This arm carries a robot's elbow 335 mm above its shoulder axis; that axis is the datum, with y along it and x forward. At the shoulder a drive seats at y = 27 (112 mm pilot, twelve M6 on 125 mm, 330 Nm peak, or 4,900 Nm against end stops near z = 110) opposite a 126 × 8 mm bearing at y = −62, between column cheeks 128 mm apart; at the elbow a reducer sits at y = 66 (86 mm pilot, eight M5 on 96 mm, 160 Nm peak) and a trunnion at y = −66 (53 mm pilot, four M4 on 63 mm), with the forearm, there 104 mm wide, swinging between them 120° back and 156° forward. The arm also holds a 60 mm square belt motor at x = −25, z = 157, two M6 buffers for the forearm, cables, an M10 air elbow at the back and a screwed cover on each side; 1,500 a year, indoors.

Two parallel joints, a motor and cables must share one light body, so I make it a hollow box: a cored sand casting in A356, heat-treated to T6, then milled only at its seats and faces, and painted. At 1,500 a year this costs far less than cutting the hollow from solid.

The top is a fork. Its cheeks are 12 mm thick at the joints and 108 mm apart, 2 mm clear of the elbow each side. The body is about 120 mm wide in side view. It leans 10° at the elbow, then bends, and its lower part runs 32 mm behind the shoulder axis, so that the forearm has room to fold in front.

Below the fork the flanks are about 5 to 7 mm thick. Taking the end stop's 4,900 Nm on them alone gives 4,900,000 / 113 / (5 × 104) = 83 MPa. A356 yields at about that as cast, so the casting must be heat-treated to T6, which lifts its yield to about 165 MPa. Then casting and stiffness set the wall, not bending; the buffers' local push on it is to be tested. Both joints on each side are milled in one clamping, which keeps their axes parallel. Raised seats in the crotch carry the buffers.

The part in CadQuery (millimetres):

```python
"""Link arm."""

import math
import cadquery as cq

LINK = 335
ELBOW_OFFSET = 25
COVER_WALL = 2.5
SEAM = 0.6
DRAFT = 1.2
LINK_HALF = 59
LINK_BEND, LINK_STRAIGHT, LINK_BEND_R = 10, 130, 650
BARREL_R, LINK_CROWN = 73, 2
LINK_GAP = 54
LINK_SEAM = 58
LINK_SIDE = 62
LINK_PAD = 66
LINK_COVER_END, LINK_STEP_Z, LINK_STEP_R = 87, 185, 86
ARM_R = 60
X, Y, Z = cq.Vector(1, 0, 0), cq.Vector(0, 1, 0), cq.Vector(0, 0, 1)


def sin(degrees):
    return math.sin(math.radians(degrees))


def cos(degrees):
    return math.cos(math.radians(degrees))


def tan(degrees):
    return math.tan(math.radians(degrees))


def side_plane(y):
    """Side view at y: the sketch's x and y are the piece's x and z."""
    return cq.Workplane("XZ", origin=(0, y, 0))


def rod(start, way, d, length, draft=0):
    """A cylinder from start along way; with draft it narrows on its way."""
    start = cq.Vector(start)
    if draft:
        return cq.Solid.makeCone(d / 2, d / 2 - length * tan(draft), length, start, way)
    return cq.Solid.makeCylinder(d / 2, length, start, way)


def group(solids):
    return cq.Workplane().newObject(solids)


def oblong(u, v, y0, y1, radius=0):
    """A block over u and v in the side view, from y0 to y1, with rounded corners."""
    block = (
        side_plane(y0)
        .moveTo((u[0] + u[1]) / 2, (v[0] + v[1]) / 2)
        .rect(u[1] - u[0], v[1] - v[0])
        .extrude(y0 - y1)
    )
    return block.edges("|Y").fillet(radius) if radius else block


def on_link(run, across=0):
    """A place (x, z) on the bent link arm: run down its middle line from the elbow, across toward its front."""
    turn = min(max(math.degrees((run - LINK_STRAIGHT) / LINK_BEND_R), 0), LINK_BEND)
    top, tilt = min(run, LINK_STRAIGHT), LINK_BEND - turn
    rest = run - top - math.radians(turn) * LINK_BEND_R
    x = -top * sin(LINK_BEND) - LINK_BEND_R * (cos(tilt) - cos(LINK_BEND))
    z = LINK - top * cos(LINK_BEND) - LINK_BEND_R * (sin(LINK_BEND) - sin(tilt)) - rest
    return x + across * cos(tilt), z - across * sin(tilt)


LINK_KNEE = LINK_STRAIGHT + math.radians(LINK_BEND) * LINK_BEND_R
LINK_MID = on_link(LINK_KNEE)[0]
LINK_HEEL_Z, LINK_THROAT_R = 40, 30


def link_edges(half, y):
    """The round top and both flanks down to the knee."""
    bend = (LINK_STRAIGHT + LINK_KNEE) / 2
    return (
        side_plane(y)
        .moveTo(*on_link(LINK_KNEE, -half))
        .threePointArc(on_link(bend, -half), on_link(LINK_STRAIGHT, -half))
        .lineTo(*on_link(0, -half))
        .threePointArc(on_link(-half), on_link(0, half))
        .lineTo(*on_link(LINK_STRAIGHT, half))
        .threePointArc(on_link(bend, half), on_link(LINK_KNEE, half))
    )


def link_outline(inset, y):
    half, r, throat = LINK_HALF - inset, BARREL_R - inset, LINK_THROAT_R + inset
    back, front = LINK_MID - half, LINK_MID + half
    hollow = cq.Vector(front + throat, math.sqrt((r + throat) ** 2 - (front + throat) ** 2))
    over = -back - r
    heel = cq.Vector((LINK_HEEL_Z**2 - over**2) / (2 * over), LINK_HEEL_Z)
    chin, tail = hollow.normalized() * r, heel.normalized() * -r
    return (
        link_edges(half, y)
        .lineTo(front, hollow.y)
        .tangentArcPoint((chin.x, chin.y), relative=False)
        .threePointArc((r, 0), (tail.x, tail.y))
        .tangentArcPoint((back, LINK_HEEL_Z), relative=False)
        .close()
    )


def link_skin():
    """The side outline drawn out to both sides; it swells by the crown toward the parting in the middle."""
    half, crown = LINK_SIDE, LINK_CROWN
    lean = half * tan(DRAFT)
    levels = [(0, -crown), (half / 2, -crown + lean / 2 + (crown - lean) / 4), (half, 0)]
    far = cq.Solid.makeLoft([link_outline(inset, y).val() for y, inset in levels])
    body = cq.Workplane(obj=far).union(cq.Workplane(obj=far.mirror("XZ")))
    return body.faces("<Y or >Y").edges().fillet(2)


def link_pad(y0, y1, grow=0):
    half = LINK_HALF - COVER_WALL - 1 + grow
    low = LINK_STEP_Z - LINK_STEP_R + 9 - grow
    step = (
        side_plane(y0)
        .moveTo(LINK_MID + 3, LINK_STEP_Z)
        .circle(LINK_STEP_Z - low)
        .extrude(y0 - y1)
        .union(oblong((-150, 150), (LINK_STEP_Z, 450), y0, y1))
    )
    return (
        link_edges(half, y0)
        .threePointArc(on_link(LINK_KNEE + half), on_link(LINK_KNEE, -half))
        .close()
        .extrude(y0 - y1)
        .intersect(step)
    )


THREAD = {3: 0.5, 4: 0.7, 5: 0.8, 6: 1, 8: 1.25, 10: 1.5, 12: 1.5}
LEAD = 0.5  # lead-in chamfer of every seat and spigot
GRIP = 0.03
BOND = 0.03  # play of the shoulder bearing, which is set in retaining compound
SLIP = 0.03  # play of a dowel in the piece that comes off
STOCK = 2  # on cast faces that are machined
FOAM_GAP = 0.65


def frame(at, way):
    return cq.Plane(at, xDir=X if abs(way.y) > 0.9 else Y, normal=way)


def circle(plane, pcd, count, start=0):
    angles = [start + 360 * k / count for k in range(count)]
    return [plane.toWorldCoords((pcd / 2 * cos(a), pcd / 2 * sin(a))) for a in angles]


def on_side(y, spots):
    return [(x, y, z) for x, z in spots]


def turned(way, at, profile):
    """A profile of (radius, height) revolved about way, at every place."""
    tool = cq.Workplane("XZ").polyline(profile).close().revolve(360, (0, 0, 0), (0, 1, 0)).val()
    return group([tool.moved(cq.Location(frame(p, way))) for p in at])


def bored(way, at, d, depth):
    return turned(way, at, [(0, 0), (d / 2, 0), (d / 2, -depth), (0, -depth)])


def piloted(way, at, d, depth, drill, drill_depth):
    """A blind hole with the drill that goes before a tap or reamer."""
    return turned(way, at, [
        (0, 0), (d / 2, 0), (d / 2, -depth),
        (drill / 2, -depth), (drill / 2, -drill_depth), (0, -drill_depth - drill / 2 * tan(20)),
    ])


def tapped(way, at, d, depth, through=False):
    if through:
        return bored(way, at, d, depth)
    return piloted(way, at, d, depth, d - THREAD[d], depth + 3 * THREAD[d])


def reamed(way, at, d, depth, through=True):
    if through:
        return bored(way, at, d, depth)
    return piloted(way, at, d, depth, round(d - 0.2, 1), depth + 1)


def pinned(way, at, d, depth, through=True):
    """Reamed under size, for a dowel that is pressed in."""
    return reamed(way, at, d - GRIP, depth, through)


def slipped(way, at, d, depth, through=False):
    """Reamed over size, for a dowel that is pressed into the mating piece."""
    return reamed(way, at, d + SLIP, depth, through)


def seat(way, at, d, depth):
    """An H7 bore with a lead-in."""
    r = d / 2
    return turned(way, [at], [(0, 0), (r + LEAD, 0), (r, -LEAD), (r, -depth), (0, -depth)])


ELBOW_RANGE = (-120, 156)
OVERRUN = 1  # from the controller's limit to the buffer
GAUGE, GAUGE_LONG = 4, 6
PAD_D, PAD_HIGH, PAD_STUD, PAD_TAP_DEEP = 25, 8, 6, 9.5
REDUCER_2_D, REDUCER_2_LONG = 138, 45 + 12
REDUCER_2_PCD, REDUCER_2_SCREW, REDUCER_2_SCREWS, REDUCER_2_START = 125, 6, 12, 15
REDUCER_3_PILOT = 86
REDUCER_3_PCD, REDUCER_3_SCREW, REDUCER_3_SCREWS = 96, 5, 8
SHOULDER_BEARING_D, SHOULDER_BEARING_WIDE = 126, 8
TRUNNION_PILOT, TRUNNION_PCD = 53, 63
JACK_TRAVEL = 7
BELT_PITCH = 5
BELT_TEETH, BELT_LONG = 20, 460
CLAMPS, CLAMP_SCREW = [(-22, 42), (39, -15)], 4
TAB, JACK, ANCHOR = 54, 20, 8
CENTRES = (BELT_LONG - BELT_TEETH * BELT_PITCH) / 2
ANCHOR_Y = -CENTRES + TAB - JACK_TRAVEL + JACK + ANCHOR / 2


def pad_seat(pivot, angle, along, off):
    """A buffer's seat. The forearm points angle above +x when its flank, off to the left of its middle line, meets the buffer."""
    ahead, left = cq.Vector(cos(angle), 0, sin(angle)), cq.Vector(-sin(angle), 0, cos(angle))
    way = left * -math.copysign(1, off)
    return frame(cq.Vector(pivot) + ahead * along + left * off - way * PAD_HIGH, way)


OUT_2 = 92
NOTCH_2 = cq.Vector(cos(10), 0, sin(10)) * (BARREL_R + 0.5)
LINK_WALL, LINK_ROOM = 6, 52
CROTCH = [(-120, 149), (-5, 228.8, 16), (34, 143)]
CROTCH_UNDER = [(-120, 143), (-6, 220.8, 10), (29.5, 141)]
ELBOW_PADS = [
    pad_seat((0, 0, LINK), 90 - limit - s * OVERRUN, along, off)
    for limit, s, along, off in zip(ELBOW_RANGE, (-1, 1), (146, 122), (ELBOW_OFFSET + ARM_R, -36.6))
]
ADAPTER_2_RIM = 8
ADAPTER_2_PILOT = 112
BARREL_SEAT = OUT_2 - REDUCER_2_LONG - ADAPTER_2_RIM
AT_UNIT_2 = cq.Plane((0, BARREL_SEAT, 0), xDir=(-1, 0, 0), normal=(0, 1, 0))
BELT_3_TILT = 8
AT_STAGE_3 = cq.Plane((0, LINK_PAD, LINK), xDir=(-cos(BELT_3_TILT), 0, sin(BELT_3_TILT)), normal=(0, 1, 0))
SCREW_LINE, TAIL_SEAT = 49.5, 53
NEAR_SCREWS = [on_link(run, s * SCREW_LINE) for run in (45, 185) for s in (1, -1)]
FAR_SCREWS = [on_link(run, s * SCREW_LINE) for run in (45, 115, 185) for s in (1, -1)]
TAIL_SCREWS = [(LINK_MID + s * 51, 110) for s in (1, -1)]
LINK_TIE, LEAD_TIE, LINK_EARTH = (LINK_MID + 22, 96), (LINK_MID - 26, 96), (LINK_MID - 16, 194)  # the earth hole ends over the crotch's wall
LINK_WINDOW = ((LINK_MID - 30, LINK_MID + 36), (106, 186))
VACUUM_PORT = cq.Vector(-88, 38, 156)
ELBOW_GAUGE_R = 45
CHEEK = LINK_PAD - LINK_GAP


def link_side_cuts(s, screws):
    top = LINK_PAD + STOCK
    rim = oblong((-125, 90), (LINK_COVER_END - SEAM, LINK + 90), s * (LINK_SEAM - FOAM_GAP), s * top, 11)
    return [
        oblong((-95, 62), (100, LINK + 62), s * LINK_PAD, s * (top + 2)),  # pad
        rim.cut(link_pad(s * LINK_ROOM, s * (top + 2))),  # cover seat
        bored(Y * s, on_side(s * LINK_SEAM, TAIL_SCREWS), 13, LINK_SEAM - TAIL_SEAT),  # tail bosses
        tapped(Y * s, on_side(s * LINK_PAD, screws), 4, 7),  # cover screws
        tapped(Y * s, on_side(s * TAIL_SEAT, TAIL_SCREWS), 4, 7),  # tail screws
    ]


LINK_CUTS = [
    *link_side_cuts(1, FAR_SCREWS),
    # drive 2: room, lead-in, pin, mastering notch and screws
    bored(Y, [(0, LINK_SIDE, 0)], REDUCER_2_D + 1, LINK_SIDE - BARREL_SEAT),
    seat(Y, (0, BARREL_SEAT, 0), ADAPTER_2_PILOT, 1),
    slipped(Y, circle(AT_UNIT_2, REDUCER_2_PCD, 1, REDUCER_2_START + 180 / REDUCER_2_SCREWS), 6, 7),
    bored(Y, [Y * LINK_SIDE + NOTCH_2], GAUGE, GAUGE_LONG),
    tapped(Y, circle(AT_UNIT_2, REDUCER_2_PCD, REDUCER_2_SCREWS, REDUCER_2_START), REDUCER_2_SCREW, 12.5),
    # reducer 3: pilot, screws and pin
    seat(Y, (0, LINK_PAD, LINK), REDUCER_3_PILOT, CHEEK),
    tapped(Y, circle(AT_STAGE_3, REDUCER_3_PCD, REDUCER_3_SCREWS), REDUCER_3_SCREW, CHEEK, True),
    slipped(Y, circle(AT_STAGE_3, REDUCER_3_PCD, 1, -180 / REDUCER_3_SCREWS), REDUCER_3_SCREW, CHEEK, True),
    # motor plate clamps and tensioner anchor
    tapped(Y, [AT_STAGE_3.toWorldCoords((x, y - CENTRES)) for x, y in CLAMPS], CLAMP_SCREW, LINK_PAD - LINK_ROOM, True),
    pinned(Y, [AT_STAGE_3.toWorldCoords((0, ANCHOR_Y))], ANCHOR, CHEEK),
    *link_side_cuts(-1, NEAR_SCREWS),
    # shoulder bearing, its shoulder and the drive 2 pilot
    seat(-Y, (0, -LINK_SIDE, 0), SHOULDER_BEARING_D + BOND, SHOULDER_BEARING_WIDE),
    bored(-Y, [(0, SHOULDER_BEARING_WIDE - LINK_SIDE, 0)], 121, 6),
    bored(-Y, [(0, BARREL_SEAT - 18, 0)], ADAPTER_2_PILOT, 18),
    # trunnion pilot and screws, mastering hole
    seat(-Y, (0, -LINK_PAD, LINK), TRUNNION_PILOT, CHEEK),
    tapped(-Y, circle(frame((0, -LINK_PAD, LINK), -Y), TRUNNION_PCD, 4, 45), 4, CHEEK, True),
    reamed(-Y, [(0, -LINK_PAD, LINK + ELBOW_GAUGE_R)], GAUGE, CHEEK),
    # tie bridges and earth
    bored(-Y, [(x + s * half, -LINK_SEAM, z) for (x, z), half in ((LINK_TIE, 7), (LEAD_TIE, 5)) for s in (1, -1)], 6, LINK_SEAM - LINK_ROOM),
    tapped(-Y, on_side(-LINK_PAD, [LINK_EARTH]), 4, 9),
    # vacuum port and its face
    bored(-X, [VACUUM_PORT - X * 3], 16, 3),
    tapped(-X, [VACUUM_PORT], 10, LINK_WALL, True),
]
LINK_JIG = [tapped(s.zDir, [s.origin], PAD_STUD, PAD_TAP_DEEP) for s in ELBOW_PADS]


def fork_gap(crotch, half):
    u, v, radius = crotch[1]
    corners = [crotch[0], (u, v), crotch[2], (70, crotch[2][1]), (70, LINK + 70), (crotch[0][0], LINK + 70)]
    return (
        side_plane(half)
        .polyline(corners)
        .close()
        .extrude(2 * half)
        .edges(cq.selectors.NearestToPointSelector((u, 0, v)))
        .fillet(radius)
    )


def link_room():
    """The hollow below the crotch, less the barrel's walls and the bosses."""
    room = link_outline(LINK_WALL - 1, LINK_ROOM).extrude(2 * LINK_ROOM).cut(fork_gap(CROTCH_UNDER, 80))
    room = room.faces("|Y").edges().fillet(4)
    return (
        room
        .cut(group([rod((0, BARREL_SEAT - 18, 0), Y, 2 * BARREL_R + 6, 60), rod((0, 13 - LINK_SIDE, 0), -Y, 2 * BARREL_R - 2, 20)]))
        .cut(group([rod(p, Y * -s, 17, 22, 2) for s in (1, -1) for p in on_side(s * LINK_SIDE, TAIL_SCREWS)]))
        .cut(group([rod(s.origin, -s.zDir, 18, PAD_TAP_DEEP + 7, 8) for s in ELBOW_PADS]))
    )


def link_casting():
    top = LINK_PAD + STOCK
    outer = link_skin()
    for s in (1, -1):
        outer = outer.union(link_pad(s * (LINK_SIDE - 1), s * top, 1))
    barrel = (
        cq.Workplane("XY")
        .polyline([(0, -top - 4), (58, -top - 4), (58, -45), (53, -40), (53, BARREL_SEAT + STOCK), (67, BARREL_SEAT + STOCK), (67, top + 4), (0, top + 4)])
        .close()
        .revolve(360, (0, 0, 0), (0, 1, 0))
    )
    gap = fork_gap(CROTCH, LINK_GAP).cut(group([rod(s.origin, -s.zDir, PAD_D + 1, 4) for s in ELBOW_PADS]))
    motor = (
        cq.Workplane(AT_STAGE_3)
        .workplane(offset=-20)
        .moveTo(0, -CENTRES - 0.5)
        .rect(64, 66)
        .extrude(26)
        .edges("|Y")
        .fillet(9)
    )
    return (
        outer
        .cut(link_room())
        .cut(barrel)
        .cut(gap)
        .cut(group([rod((0, 0, LINK), Y, 80, top + 4)]))
        .cut(group([rod((0, 0, LINK), -Y, 47, top + 4)]))
        .cut(oblong(*LINK_WINDOW, -top - 4, -40, 14))
        .cut(motor)
    )


piece = link_casting()
for tool in LINK_CUTS + LINK_JIG:
    piece = piece.cut(tool, clean=False)

result = piece
```
